This piece closes the oil side of a shoulder reducer and carries its motor. Take the reducer's flange face as zero, heights toward the motor.

- Reducer: 328 mm pilot, 10 mm high; sixteen M12 screws on 177 mm radius pass through your piece. Its flange sits in a 378 mm recess in the frame, which you cover.
- Planet gears: sweep 314 mm diameter, up to height 25.
- Motor: 110 mm spigot, four M10 on a 200 mm circle, 27 kg, 70 N m peak. Its pinion's teeth lie 27 to 56 mm below its mounting face and must cover heights 11 to 25.
- A rod passes in front: beyond 125 mm radius stay below height 55.

The axis lies level, and oil must be filled and drained here through M20 × 1.5 plugs. 800 a year.

The pinion decides the depth. Its teeth begin 27 mm below the motor face and must reach height 25, so the face cannot lie below 52; I put it at 54. The planets get a room 319 mm across, with a floor at 27 to 28, which clears them by 2.5 mm round the rim and at least 2 mm above.

At 800 a year a round dish suits sand casting in ductile iron, milled from both sides. The rim is 400 mm across, to cover the frame's recess, and 27 mm thick under the screw heads. Outside the motor seat the casting drops to 48 mm, below the passing rod.

The plate round the motor's spigot is 26 mm thick, so the M10 holes, threaded 15 mm deep, end blind. Their drill runs on to 22 mm and leaves 4 mm of iron over the oil room, whose floor is left as cast and may lie a millimetre off. Threads 17 mm deep would leave only 2 mm: too little to count on against a leak past the screws. Nor are they needed, as M10 × 30 screws through the motor's 16 mm flange enter only 14 mm. Two plugs sit opposite each other on 140 mm radius. With the axis level, one fills and the other drains.

CAD program (CadQuery, mm):

```python
"""Motor flange."""

import math
import cadquery as cq

STOCK = 4
LEAD_IN = 0.8
TAP_LEAD = 3  # pitches drilled beyond a blind thread
DRILL_POINT = 118
CASE_D, CASE_BOLT_R = 328, 177
MOTOR_BOLT_R, MOTOR_BOLT, MOTOR_PITCH = 100, 10, 1.5
SPIGOT_D = 110
MOTOR_SEAT, FLANGE_RIM, FLANGE_ROOM = 54, 27, 28
MOTOR_FLANGE = ((0, FLANGE_ROOM), (152, FLANGE_ROOM), (155.5, FLANGE_ROOM - 3), (160, -STOCK), (198.5, -STOCK), (200, FLANGE_ROOM), (197, FLANGE_RIM + 3), (167, FLANGE_RIM + 3),
                (163, 45), (124, 48), (120, MOTOR_SEAT + STOCK), (52, MOTOR_SEAT + STOCK), (50, 40), (0, 40))
PLUG_R, PLUG_SEAT = 140, 42


def top(z):
    return cq.Workplane("XY", origin=(0, 0, z))


def spun(points):
    """A closed profile (radius, z) revolved about Z."""
    return cq.Workplane("XZ").polyline(points).close().revolve(360, (0, 0, 0), (0, 1, 0))


# joint face and motor seat
part = spun(MOTOR_FLANGE).intersect(top(0).circle(205).extrude(MOTOR_SEAT))

# gear room, case pilot and motor pilot
part = (
    part
    .cut(top(0).circle(319 / 2).extrude(FLANGE_ROOM - 1))
    .cut(top(0).circle(CASE_D / 2).extrude(11))
    .cut(top(0).circle(SPIGOT_D / 2).extrude(MOTOR_SEAT))
)
part = part.faces("<Z").edges(cq.selectors.RadiusNthSelector(0)).chamfer(LEAD_IN)
part = part.faces(">Z").edges(cq.selectors.RadiusNthSelector(0)).chamfer(LEAD_IN)

# motor screws
core = (MOTOR_BOLT - MOTOR_PITCH) / 2
core_end = -15 - TAP_LEAD * MOTOR_PITCH  # the drill's point stays 4 mm off the oil room
tapped = spun([
    (0, 0),
    (MOTOR_BOLT / 2, 0),
    (MOTOR_BOLT / 2, -15),
    (core, -15),
    (core, core_end),
    (0, core_end - core / math.tan(math.radians(DRILL_POINT / 2))),
]).val()
part = part.cut(
    top(MOTOR_SEAT)
    .polarArray(MOTOR_BOLT_R, 45, 360, 4)
    .eachpoint(lambda loc: tapped.moved(loc), True)
)

# case screws and their seats
part = (
    part.copyWorkplane(top(FLANGE_RIM + 3))
    .polarArray(CASE_BOLT_R, 11.25, 360, 16)
    .cboreHole(13.5, 19.5, 3)
)

# oil plugs and their seats
part = (
    part.copyWorkplane(top(PLUG_SEAT + 7))
    .polarArray(PLUG_R, 100, 360, 2)
    .cboreHole(20, 30, 7)
)

result = part
```
